In a screw compressor, air and oil enter an upright vessel, where most of the oil drops out. This part is its wall, between a flat base and a flat lid that are both welded on.

Heights are from the base's top. Angles are seen from above, anticlockwise from the right.

| Welded socket | Outside | Angle | Height |
|---|---|---|---|
| Oil sight glass | 35.8 | 270° | 171.6 |
| Filler | 29.8 | 215° | 197.6 |
| Air and oil inlet | 29.8 | 180° | 287.6 |
| Drain | 21.8 | 180° | 18.6 |

- The sockets' outer faces lie 89 from the axis.
- At least 2.5 l of oil must stand below the middle of the glass.
- A backing ring 7 high lies inside each end weld.
- Pressure: 14 bar at most; 0 to 10 bar at each start, up to 20 an hour. Oil at 80 °C.
- 1,500 a year.

Standard steel tube, 152.4 x 5, is sawn to length, so there is no seam to roll and weld. S235 welds readily to base, lid and sockets.

- **Diameter.** The 142.4 bore holds 159 cm² × 17.16 cm = 2.7 l up to the middle of the glass.
- **Length.** At 362 there is 190 of space above the oil. The inlet's axis lies 116 above the surface, so the stream does not churn the oil.
- **Wall.** At 14 bar the hoop stress is 1.4 × 71.2 / 5 = 20 MPa away from the sockets. The rest is reserve for the four holes and for welds that are loaded at every start.
- **Ends.** Both are bevelled by 4 of the 5 mm, so the weld goes right through to the backing ring and leaves no part of the wall unwelded, where a crack could start.
- **Socket holes.** Each is 0.2 wider than its socket. The drain's hole starts 7.6 above the base, just clear of the backing ring.

The part in CadQuery (millimetres):

```python
"""Vessel shell."""

import cadquery as cq

SOCKET_D = {"G1/4": 22, "G1/2": 30, "G3/4": 36}
DECK_Z = 610
TRAY_T = 1.52
FLOOR_Z = DECK_Z + TRAY_T
SIGHT_Z = 799
VESSEL_D = 152.4
VESSEL_WALL = 5
VESSEL_L = 362
VESSEL_BASE_T = 15.88
VESSEL_BEVEL = 4
VESSEL_Z = FLOOR_Z + VESSEL_BASE_T
VESSEL_PORTS = {
    "sight": ("G3/4", 270, SIGHT_Z),
    "filler": ("G1/2", 215, 825),
    "inlet": ("G1/2", 180, 915),
    "drain": ("G1/4", 180, 646),
}  # thread, angle, z
VESSEL_SOCKET_R = 89


def pierce(d, angle, z, reach=4):
    """A cutter for a radial socket hole, reaching both ways from the socket's face."""
    return (
        cq.Workplane("YZ", origin=(VESSEL_SOCKET_R, 0, z))
        .circle(d / 2)
        .extrude(reach, both=True)
        .rotate((0, 0, 0), (0, 0, 1), angle)
    )


shell = (
    cq.Workplane("XY")
    .circle(VESSEL_D / 2)
    .extrude(VESSEL_L)
    .faces("|Z")
    .edges()
    .chamfer(VESSEL_BEVEL)
    .faces(">Z")
    .workplane()
    .hole(VESSEL_D - 2 * VESSEL_WALL)
)
for size, angle, z in VESSEL_PORTS.values():
    shell = shell.cut(pierce(SOCKET_D[size], angle, z - VESSEL_Z, reach=25))

result = shell
```
